Cast aluminium clamps on our pipe welder are tied together by steel bars, each bolted to round bosses with M12 × 1.25 bolts of class 10.9. The bolts are undone and refitted on site, and the aluminium, which yields at about 185 N/mm², can't hold them directly. Design the threaded bush that goes between.

From the boss face, the solid metal is 26 mm deep; behind it is a bore that must stay clear. The boss is 31 mm in diameter, and its hole is yours to choose. The bar bears on the boss face, so nothing may stand proud.

If the machine stalls, the bar pulls 14 kN across the bolt, 5 mm outside the face. Wet site, 2,400 pieces a year.

The sideways pull decides the size, since it tips the bush in its hole. I sink the bush 0.5 mm and make it 24 mm long, which stops 1.5 mm short of the bore behind. The 14 kN then acts 17.5 mm from its middle.

At 20 mm outside diameter, the aluminium sees 14,000/(20·24) = 29 N/mm² evenly, plus 6·245,000/(20·24²) = 128 from tipping: 157 in all, under 185. An M12 thread cut straight into the casting, even the full 26 mm deep, would put about 231 there. The boss still has 5.5 mm of wall round the bush.

The outside is M20 × 1.5, set with thread locker, and the inside M12 × 1.25 right through. Both outer ends have a 1 mm chamfer to start the thread. C45 bar, turned and zinc-plated, is strong enough and stands the weather.

The part in FreeCAD (millimetres):

```python
"""Boss bush. M20 x 1.5 outside, M12 x 1.25 inside.
Its outer end is at z = 0, 0.5 under the boss face; it runs inward along -z."""

import FreeCAD as App
import Part
from FreeCAD import Vector

CHAMFER = 1
BOSS_THREAD = 12
BOSS_BUSH_D = 20
BOSS_BUSH_L = 24


def ring(bore, outside, length, start=0):
    base = Vector(0, 0, start)
    return Part.makeCylinder(outside / 2, length, base).cut(Part.makeCylinder(bore / 2, length, base))


def rims(piece, *places):
    """The round edges of a piece, each given by its diameter and height."""
    circles = [edge for edge in piece.Edges if isinstance(edge.Curve, Part.Circle)]
    return [edge for edge in circles for d, z in places
            if abs(2 * edge.Curve.Radius - d) + abs(edge.Curve.Center.z - z) < 0.001]


bush = ring(BOSS_THREAD, BOSS_BUSH_D, BOSS_BUSH_L, -BOSS_BUSH_L)
bush = bush.makeChamfer(CHAMFER, rims(bush, (BOSS_BUSH_D, 0), (BOSS_BUSH_D, -BOSS_BUSH_L)))

result = bush
Part.show(result)
```
